- Hangs a safety scanner under the corner of a robot's deck. Datum: centre of the scanner's foot, z 0, with +x towards the corner.
- Scanner: 0.5 kg, case 80 x 80 mm with 10 mm corners, 50 mm high, four M4 threads at (±22, ±22) in its foot. Its cables leave on the -x side, 44 mm up.
- Deck ring: underside at z 54, with M3 threads at (15, ±60) and (8, ±67). The deck's wall crosses outside them at 45 degrees, along x + y = 95 on one side and x - y = 87 on the other.
- Below: rocking caster arms come up to z -6. Everything must stay above that, the heads of the scanner's screws (2.2 mm) included.
- Jolts up to 5 g, and the scanner must keep its aim.
- 400 a year.

There are only 6 mm under the scanner. With 2.2 mm for the screw heads, 3 mm sheet fits and 4 mm would not.

The shelf is a cradle, laser cut from 3 mm S355 and bent four times: a base under the scanner, a web up each side and an ear on each web that lies flat under the ring. The webs' inner faces are 89 mm apart. With a 4 mm inner bend radius, the flat of the base is just wider than the 80 mm case. Front and back stay open, so the cables leave freely.

Scanner and shelf weigh about 0.75 kg, so 5 g makes 37 N, or 18.5 N an ear. Some 17 mm from the web that gives less than 10 MPa, so the ears take no set. The aim hangs on stiffness: even with the ears counted as hinged at their screws, the base sags less than 0.1 mm. The screws stand 11.5 mm ahead of the scanner's centre, so each ear is also twisted by 18.5 x 11.5 = 213 N mm. That tips the scanner by some 0.02 degrees, less than 1 mm at a distance of 1 m, so the shelf is stiff enough to hold the aim. The ears' outer edges are cut at 45 degrees, parallel to the deck's wall and about 4 mm inside it on the closer side. Two M3 screws hold each ear.

CAD program (FreeCAD, mm):

```python
"""Scanner shelf. A cradle; the scanner stands on z = 0 and looks along +x."""

import math

import FreeCAD as App
import Part
from FreeCAD import Vector


def quad(x, y):
    return [(-x, -y), (-x, y), (x, -y), (x, y)]


def both_sides(half):
    """A closed outline from its half at +y."""
    return half + [(x, -y, *r) for x, y, *r in reversed(half)]


SIDES = (-1, 1)
CLEAR = {3: 3.4, 4: 4.5, 5: 5.5, 6: 6.6, 8: 9.0}
SHEET, SHEET_R = 2, 2
DECK_TOP = 193
COVER_T = 3
RING_T = 4
COVER_Z = DECK_TOP - COVER_T
RING_Z = COVER_Z - RING_T
SCANNER_BEAM = 67
SCANNER_HOLES = quad(22, 22)
SCAN_Z = 199  # under the 200 of a person who lies on the floor (ISO 3691-4)
SCANNER_Z = SCAN_Z - SCANNER_BEAM
SHELF_T, SHELF_R, SHELF_L, SHELF_WEB_Y, SHELF_TIP_Y, SHELF_DROP = 3, 4, 56, 46, 74, RING_Z - SCANNER_Z  # it hangs across the deck ring's corner by two ears
SHELF_BENDS = [(s * y, z - SHELF_T / 2) for s in SIDES for y, z in ((SHELF_TIP_Y, SHELF_DROP), (SHELF_WEB_Y, SHELF_DROP), (SHELF_WEB_Y, 0))[::-s]]
SHELF_OUTLINE = both_sides([(SHELF_L / 2, 54, 3), (8, SHELF_TIP_Y, 5), (-12, 54, 3), (-12, 30, 3), (-SHELF_L / 2, 30, 5)])
SHELF_HOLES = both_sides([(15, 60), (8, 67)])


def outline(corners):
    """A polygon whose corners (x, y, radius) are rounded."""
    points = [Vector(c[0], c[1], 0) for c in corners]
    spans = []
    for i, (point, corner) in enumerate(zip(points, corners)):
        if len(corner) < 3:
            spans.append((point,))
            continue
        radius = corner[2]
        back = (points[i - 1] - point).normalize()
        ahead = (points[(i + 1) % len(points)] - point).normalize()
        half = back.getAngle(ahead) / 2
        setback = radius / math.tan(half)
        middle = point + (back + ahead).normalize() * (radius / math.sin(half) - radius)
        spans.append((point + back * setback, middle, point + ahead * setback))
    edges = []
    for span, following in zip(spans, spans[1:] + spans[:1]):
        if len(span) == 3:
            edges.append(Part.Arc(*span).toShape())
        edges.append(Part.LineSegment(span[-1], following[0]).toShape())
    return Part.Face(Part.Wire(edges))


def strip(line, thickness=SHEET, radius=SHEET_R):
    """The section of a sheet that is bent at right angles along its centre line."""
    ways = [(Vector(*b) - Vector(*a)).normalize() for a, b in zip(line, line[1:])]
    left, right = [], []
    for point, before, after in zip(line, [None] + ways, ways + [None]):
        aside = Vector()
        for w in (before, after):
            if w is not None:
                aside = aside + Vector(-w.y, w.x, 0) * (thickness / 2)
        turn = before.cross(after).z if before is not None and after is not None else 0
        for side, sign in ((left, 1), (right, -1)):
            corner = Vector(*point) + aside * sign
            side.append((corner.x, corner.y) + ((radius + thickness * (turn * sign < 0),) if turn else ()))
    return outline(right + left[::-1])


def extrude_both(face, amount):
    return face.translated(Vector(0, 0, -amount)).extrude(Vector(0, 0, 2 * amount))


def drilled(points, d, depth):
    return [Part.makeCylinder(d / 2, depth, p - Vector(0, 0, depth)) for p in points]


def on_top(points, z):
    return [Vector(x, y, z) for x, y in points]


# local x, y, z of the section become y, z, x
sheet = extrude_both(strip(SHELF_BENDS, SHELF_T, SHELF_R), SHELF_L).rotated(Vector(0, 0, 0), Vector(1, 1, 1), 120)
shelf = sheet.common(extrude_both(outline(SHELF_OUTLINE), SHELF_DROP))
holes = drilled(on_top(SCANNER_HOLES, 0), CLEAR[4], SHELF_T)
holes += drilled(on_top(SHELF_HOLES, SHELF_DROP), CLEAR[3], SHELF_T)
shelf = shelf.cut(Part.makeCompound(holes)).removeSplitter()

result = shelf
Part.show(result)
```
